- Carries the fixed end of a horizontal vacuum interrupter, and leads its current to the upright copper rod from which it hangs.
- Datum: the interrupter's axis, and the support's face toward it.
- On the axis, the stem's flat end, 44 mm across, with an M12 thread.
- At ±32 mm across and ±51 mm up and down, four insulating posts with M10 threads.
- The rod, 22 mm thick, ends 64 mm above the axis. Its centre line lies 1 mm in front of the face. A clamp of 64 × 34 mm, centred 81 mm up, presses it on with two M8 bolts 36 mm apart.
- Load: 630 A, 20 kA for 4 s, and 2,100 N from the contacts along the axis.
- Plain air at 12 kV. Insulating walls stand 78 mm to either side; keep about 30 mm of air.
- 600 a year. The two outer poles need 600 each with the rod leaning 10° left or right.

Three rod angles at 600 each make 1,800 pieces that differ only in the rod's bed and the clamp's two M8 holes, which turn with it. That pays for one gravity die: the castings are alike, and the bed is milled upright here. Brass casts well and conducts, and silver keeps the joints good.

A 10 mm web joins pads 20 mm thick at the posts, stem and rod. A 28 mm wide spine of full thickness runs from stem to rod. At the waist, web and spine give about 1,000 mm², so the current density is 630 / 1,000 = 0.6 A/mm².

The rod lies 10 mm deep in its bed, and the clamp takes the other side. The M12 bolt's head and washer, 10.5 mm together, sit in a well 11 mm deep, so that no corner stands out into the field. For the same reason the web's rim is rounded to 3 mm. The support is 96 mm wide, which leaves 30 mm of air to each wall.

The model, in CadQuery:

```python
"""Fixed support. It lies flat: y is up, z runs along the interrupter's axis, and the face toward the interrupter is at z = 0."""

from math import sqrt
import cadquery as cq

CLEAR = {3: 3.4, 4: 4.5, 5: 5.5, 6: 6.6, 8: 9, 10: 11, 12: 13.5, 20: 21}  # ISO 273 clearance holes
CAST_DRAFT = 2
CAST_FILLET = 2
ROD_D = 22
SUPPORT_T, SUPPORT_WEB, SUPPORT_RIM, PAD_D, SPINE_W, POST_X, POST_Z = 20, 10, 5.5, 21, 28, 32, 51
LIVE_EDGE = 3  # radius on the edges of live metal
CLAMP_W = 64
CLAMP_H = 34
CLAMP_R = 10
CLAMP_Z = 81
CLAMP_SCREWS = 36
CLAMP_GAP = 1
BOSS_D = 44
STEM_WELL_D = 30
STEM_WELL_H = 11


def corners(wide, high):
    return [(a * wide / 2, b * high / 2) for b in (-1, 1) for a in (-1, 1)]


POST_HOLES = corners(2 * POST_X, 2 * POST_Z)
CLAMP_HOLES = [(s * CLAMP_SCREWS / 2, CLAMP_Z) for s in (-1, 1)]

HEAD_TOP = CLAMP_Z + CLAMP_H / 2
BED_ENDS = (-CLAMP_H / 2, CLAMP_H / 2 + ROD_D)


def blend(side, round_r, radius):
    """A fillet between a circle about the origin and the line x = side: its end's y on the line, its end's x and y on the circle."""
    x = side + radius
    y = sqrt((round_r + radius) ** 2 - x**2)
    ratio = round_r / (round_r + radius)
    return y, ratio * x, ratio * y


def support_outline(rim):
    """A waisted plate with two bars for the posts and a head for the rod, so much larger all round."""
    side = CLAMP_W / 2 + rim
    top = HEAD_TOP + rim
    corner = CLAMP_R + rim
    bar_r = PAD_D / 2 + rim
    rise, x, y = blend(side - POST_X, bar_r, 18 - rim)
    x += POST_X
    return (
        cq.Workplane("XY")
        .moveTo(-POST_X, -POST_Z - bar_r)
        .lineTo(POST_X, -POST_Z - bar_r)
        .tangentArcPoint((x, -POST_Z + y), relative=False)
        .tangentArcPoint((side, -POST_Z + rise), relative=False)
        .lineTo(side, POST_Z - rise)
        .tangentArcPoint((x, POST_Z - y), relative=False)
        .tangentArcPoint((x, POST_Z + y), relative=False)
        .tangentArcPoint((side, POST_Z + rise), relative=False)
        .lineTo(side, top - corner)
        .tangentArcPoint((side - corner, top), relative=False)
        .lineTo(corner - side, top)
        .tangentArcPoint((-side, top - corner), relative=False)
        .lineTo(-side, POST_Z + rise)
        .tangentArcPoint((-x, POST_Z + y), relative=False)
        .tangentArcPoint((-x, POST_Z - y), relative=False)
        .tangentArcPoint((-side, POST_Z - rise), relative=False)
        .lineTo(-side, -POST_Z + rise)
        .tangentArcPoint((-x, -POST_Z + y), relative=False)
        .tangentArcPoint((-POST_X, -POST_Z - bar_r), relative=False)
        .close()
    )


def head_pad():
    """The boss for the stem, the spine and the rod's head in one outline."""
    radius = 6
    spine = SPINE_W / 2
    side = CLAMP_W / 2
    bottom = CLAMP_Z - CLAMP_H / 2
    rise, x, y = blend(spine, BOSS_D / 2 + 1, radius)
    return (
        cq.Workplane("XY")
        .moveTo(spine, rise)
        .lineTo(spine, bottom - radius)
        .tangentArcPoint((spine + radius, bottom), relative=False)
        .lineTo(side - CLAMP_R, bottom)
        .tangentArcPoint((side, bottom + CLAMP_R), relative=False)
        .lineTo(side, HEAD_TOP - CLAMP_R)
        .tangentArcPoint((side - CLAMP_R, HEAD_TOP), relative=False)
        .lineTo(CLAMP_R - side, HEAD_TOP)
        .tangentArcPoint((-side, HEAD_TOP - CLAMP_R), relative=False)
        .lineTo(-side, bottom + CLAMP_R)
        .tangentArcPoint((CLAMP_R - side, bottom), relative=False)
        .lineTo(-spine - radius, bottom)
        .tangentArcPoint((-spine, bottom - radius), relative=False)
        .lineTo(-spine, rise)
        .tangentArcPoint((-x, y), relative=False)
        .tangentArcPoint((x, y), relative=False)
        .tangentArcPoint((spine, rise), relative=False)
        .close()
    )


def fixed_casting():
    """A web with rounded edges, and the same pads on both sides of the parting."""
    pad_h = (SUPPORT_T - SUPPORT_WEB) / 2
    web = (
        support_outline(SUPPORT_RIM)
        .extrude(SUPPORT_WEB / 2, taper=CAST_DRAFT)
        .faces(">Z")
        .edges()
        .fillet(LIVE_EDGE)
    )
    pads = (
        head_pad()
        .extrude(pad_h, taper=CAST_DRAFT)
        .pushPoints(POST_HOLES)
        .circle(PAD_D / 2)
        .extrude(pad_h, taper=CAST_DRAFT)
        .translate((0, 0, SUPPORT_WEB / 2))
    )
    casting = web.union(pads)

    floor = casting.faces("|Z").faces(">Z[-2]").val()
    pad_edges = [edge for wire in floor.innerWires() for edge in wire.Edges()]
    casting = casting.newObject(pad_edges).fillet(CAST_FILLET)
    return casting.mirror("XY", union=True).translate((0, 0, -SUPPORT_T / 2))


def rod_groove(z, start, end):
    """The rod's bed along y, with a round run-out before start."""
    return (
        cq.Workplane("XY", origin=(0, CLAMP_Z, z))
        .moveTo(0, end)
        .lineTo(ROD_D / 2, end)
        .lineTo(ROD_D / 2, start)
        .tangentArcPoint((0, start - ROD_D / 2), relative=False)
        .close()
        .revolve(360, (0, 0, 0), (0, 1, 0))
    )


support = (
    fixed_casting()
    .cut(rod_groove(CLAMP_GAP, *BED_ENDS))
    .faces("<Z")
    .workplane(origin=(0, 0, 0))
    .cboreHole(CLEAR[12], STEM_WELL_D, STEM_WELL_H)
    .copyWorkplane(cq.Workplane("XY"))
    .pushPoints(POST_HOLES)
    .hole(CLEAR[10])
    .pushPoints(CLAMP_HOLES)
    .hole(8)  # tapped M8
)

result = support
```
